A suction bar's air-inlet end needs closing. The part also carries the bar's ejector and distributes air to it. 240 a year.

Y counts from the bar's middle, Z from its underside, depth from its end face.
- Bar end: 130 x 50 mm with rounded shoulders; M4 threads at Y ±59.5, Z 7.5 and 35.5, whose spacing may be 0.6 mm off. The chamber is open over Y ±35.2, Z 12 to 47.5. A 1 mm rubber gasket within Y ±56.1 needs 20% squeeze.
- Ejector face, 2.2 mm inside the bar: three inlets, with 11 mm collars 1.5 mm proud, at Y −13, 0 and 13, Z 33, in an oval O-ring; 3 mm dowels at Y ±27, Z 38; M4 threads at Y ±27, Z 28. Its underside is at Z 22.
- Fittings on top: G1/4 (17.6 mm seat) for 6 bar, G1/8 to the chamber, and an M5 gauge port.
- Chamber at −80 kPa.

Three air paths cross in one small block, so the ports set the shape. The G1/4 fitting's 17.6 mm seat needs a top face 18 mm deep, and that is the cap's thickness. Its 8 mm passage opens into an oval gallery, 39 x 13 x 4 mm, that feeds all three inlets. The 5 mm vacuum duct runs down 7.5 mm behind the gallery and comes out at Z 18.5, just below the ejector.

Lands outside Y ±56.4 stand 0.8 mm proud. They seat on metal, squeeze the 1 mm gasket by 20% and keep the cap screws outside the seal. The 4.8 mm holes take up the bar's tolerance.

A pad enters the bar with 0.6 mm of play and carries the ejector. At 6 bar the oval, about 670 mm², pushes the ejector off with 400 N, which two M4 screws hold. A small O-ring groove round each keeps outside air from the chamber.

At 240 a year it is milled from a 6061-T6 block in three set-ups and black anodised.

The model, in build123d:

```python
"""Ported cap. X runs outward from the gasket's seat, 0.8 mm outside the bar's end face; Y counts from the bar's middle, Z from its underside."""

import math
from build123d import *

M4 = (4, 0.7, 3.3, 4.5)
M5 = (5, 0.8, 4.2, 5.5)
G18, G14 = (9.73, 0.907, 8.8), (13.16, 1.337, 11.8)  # ISO 228 G1/8 and G1/4
DRILL_POINT = 140
LEAD_IN = 0.4
FACE_GROOVE_DEEP = 1.15
BAR_W = 130
BAR_H = 50
WALL = 2.5
SHOULDER_Z, TOP_W = 30, 117
SLOT_Y = 45
SLOT_W = 14.6
PORT_Y = 59.5
PORT_ZS = (7.5, 35.5)
RIB_TOP = 12
CEILING = BAR_H - WALL
LOFT_Y = SLOT_Y - SLOT_W / 2 - WALL
CAP_T, NOTCH_W, NOTCH_DEEP = 18, 11, 6
CAP_HOLE = 4.8
GASKET_GAP = 0.8
LAND_Y = 56.4  # outside of this the cap seats metal on metal, so its screws stay clear of the gasket
PAD_H, PAD_R, PAD_PLAY = 3, 3, 0.6  # pilot that enters the profile as extruded
PAD_W, PAD_Z0, PAD_Z1 = 2 * (LOFT_Y - PAD_PLAY), RIB_TOP + PAD_PLAY, CEILING - PAD_PLAY
INLET_Y, SENSE_Y = -14, 32.5
BLOW_X, BLOW_Y = 11, 7
INLET_TAP, BLOW_TAP, SENSE_TAP = 10, 8, 8.5
FEED_D, BLOW_D, SENSE_D, DUCT_Z, SENSE_Z = 8, 5, 3, 18.5, 37  # air passages
EJECTOR_Z = 33
CHAIN_YS = (-13, 0, 13)
GALLERY_W = 13
GALLERY_DEEP = 4
EAR_Y = 27
EAR_Z = 5
EAR_BORE_D = 8
EAR_BORE_DEEP = 4.5
PIN_D, PIN_L, PIN_DEEP, PIN_PLAY = 3, 10, 6, 0.1


def point_length(d):
    return d / 2 / math.tan(math.radians(DRILL_POINT / 2))


def turned(points):
    """A solid of revolution about z through (diameter, z) points."""
    with BuildPart(mode=Mode.PRIVATE) as solid:
        with BuildSketch(Plane.XZ):
            Polygon(*[(d / 2, z) for d, z in points], align=None)
        revolve(axis=Axis.Z)
    return solid.part


def drilled(d, depth, thread=0, thread_depth=0, lead_in=0):
    """A hole down from z = 0 with its drill point, and a plain thread or a lead-in at its mouth."""
    if thread:
        mouth = [(thread, 0), (thread, -thread_depth), (d, -thread_depth)]
    else:
        mouth = [(d + 2 * lead_in, 0), (d, -lead_in)] if lead_in else [(d, 0)]
    return turned([(0, 0), *mouth, (d, -depth), (0, -depth - point_length(d))])


def cut(tool, *places, facing=(0, 0, 1)):
    """Cuts a hole at each place, into a face that looks along facing."""
    with Locations(*[Plane(origin=p, z_dir=facing) for p in places]):
        add(tool, mode=Mode.SUBTRACT)


def bar_outline():
    """The bar's outline, which the cap shares."""
    with BuildSketch(mode=Mode.PRIVATE) as outline:
        with BuildLine():
            Polyline((0, 0), (BAR_W / 2, 0), (BAR_W / 2, SHOULDER_Z))
            TangentArc((BAR_W / 2, SHOULDER_Z), (TOP_W / 2, BAR_H), tangent=(0, 1))
            Line((TOP_W / 2, BAR_H), (0, BAR_H))
            mirror(about=Plane.YZ)
        make_face()
    return outline.sketch


CAP_SCREWS = [(s * PORT_Y, z) for s in (-1, 1) for z in PORT_ZS]


def pad_outline(play=0):
    with BuildSketch(mode=Mode.PRIVATE) as pad:
        with Locations((0, (PAD_Z0 + PAD_Z1) / 2)):
            RectangleRounded(PAD_W + 2 * play, PAD_Z1 - PAD_Z0 + 2 * play, PAD_R)
    return pad.sketch


def cap_blank():
    """The cap before its ports: the outline, the gasket's seat between two lands, the pilot pad, and four screw holes in notches."""
    with BuildPart(mode=Mode.PRIVATE) as cap:
        with BuildSketch(Plane.YZ):
            add(bar_outline())
        extrude(amount=CAP_T)
        with BuildSketch(Plane.YZ):
            add(bar_outline())
            Rectangle(2 * LAND_Y, 4 * BAR_H, mode=Mode.SUBTRACT)
        extrude(amount=-GASKET_GAP)
        with BuildSketch(Plane.YZ):
            add(pad_outline())
        extrude(amount=-PAD_H)
        chamfer(cap.faces().sort_by(Axis.X)[0].edges(), LEAD_IN)
        with BuildSketch(Plane.YZ.offset(CAP_T)):
            with Locations(*[(y + math.copysign(NOTCH_W / 2, y), z) for y, z in CAP_SCREWS]):
                SlotCenterToCenter(NOTCH_W, NOTCH_W)
        extrude(amount=-NOTCH_DEEP, mode=Mode.SUBTRACT)
        with BuildSketch(Plane.YZ):
            with Locations(*CAP_SCREWS):
                Circle(CAP_HOLE / 2)
        extrude(amount=CAP_T, both=True, mode=Mode.SUBTRACT)
    return cap.part


CHAIN_SPAN = CHAIN_YS[-1] - CHAIN_YS[0]
PIN_HOLE = PIN_L - PIN_DEEP + 1
INLET_DRILL, BLOW_DRILL = BAR_H - EJECTOR_Z + FEED_D / 2, BLOW_TAP + 3
DUCT_DRILL, SENSE_DRILL = BAR_H - DUCT_Z + 1, BAR_H - SENSE_Z + 1
CROSS_HOLES = ((FEED_D, CAP_T / 2, INLET_Y, EJECTOR_Z), (BLOW_D, BLOW_X, BLOW_Y, DUCT_Z), (SENSE_D, CAP_T / 2, SENSE_Y, SENSE_Z))

with BuildPart() as cap:
    add(cap_blank())
    with BuildSketch(Plane.YZ.offset(-PAD_H)):  # gallery that feeds the drive nozzles
        with Locations((0, EJECTOR_Z)):
            SlotCenterToCenter(CHAIN_SPAN, GALLERY_W)
    extrude(amount=GALLERY_DEEP, mode=Mode.SUBTRACT)
    cut(drilled(G14[2], INLET_DRILL, G14[0], INLET_TAP), (CAP_T / 2, INLET_Y, BAR_H))
    cut(drilled(G18[2], BLOW_DRILL, G18[0], BLOW_TAP), (BLOW_X, BLOW_Y, BAR_H))
    cut(drilled(BLOW_D, DUCT_DRILL), (BLOW_X, BLOW_Y, BAR_H))
    cut(drilled(M5[2], SENSE_DRILL, M5[0], SENSE_TAP), (CAP_T / 2, SENSE_Y, BAR_H))
    for d, x, y, z in CROSS_HOLES:
        cut(drilled(d, PAD_H + x), (-PAD_H, y, z), facing=(-1, 0, 0))
    cut(drilled(PIN_D + PIN_PLAY, PIN_HOLE, lead_in=LEAD_IN), *[(-PAD_H, s * EAR_Y, EJECTOR_Z + EAR_Z) for s in (-1, 1)], facing=(-1, 0, 0))
    with Locations(*[Plane(origin=(CAP_T, s * EAR_Y, EJECTOR_Z - EAR_Z), z_dir=(1, 0, 0)) for s in (-1, 1)]):
        CounterBoreHole(M4[3] / 2, EAR_BORE_D / 2, EAR_BORE_DEEP)
    with BuildSketch(Plane.YZ.offset(-PAD_H)):  # an O-ring round each of these two screws keeps outside air from the chamber
        with Locations(*[(s * EAR_Y, EJECTOR_Z - EAR_Z) for s in (-1, 1)]):
            Circle(EAR_BORE_D / 2)
    extrude(amount=FACE_GROOVE_DEEP, mode=Mode.SUBTRACT)

result = cap.part
```
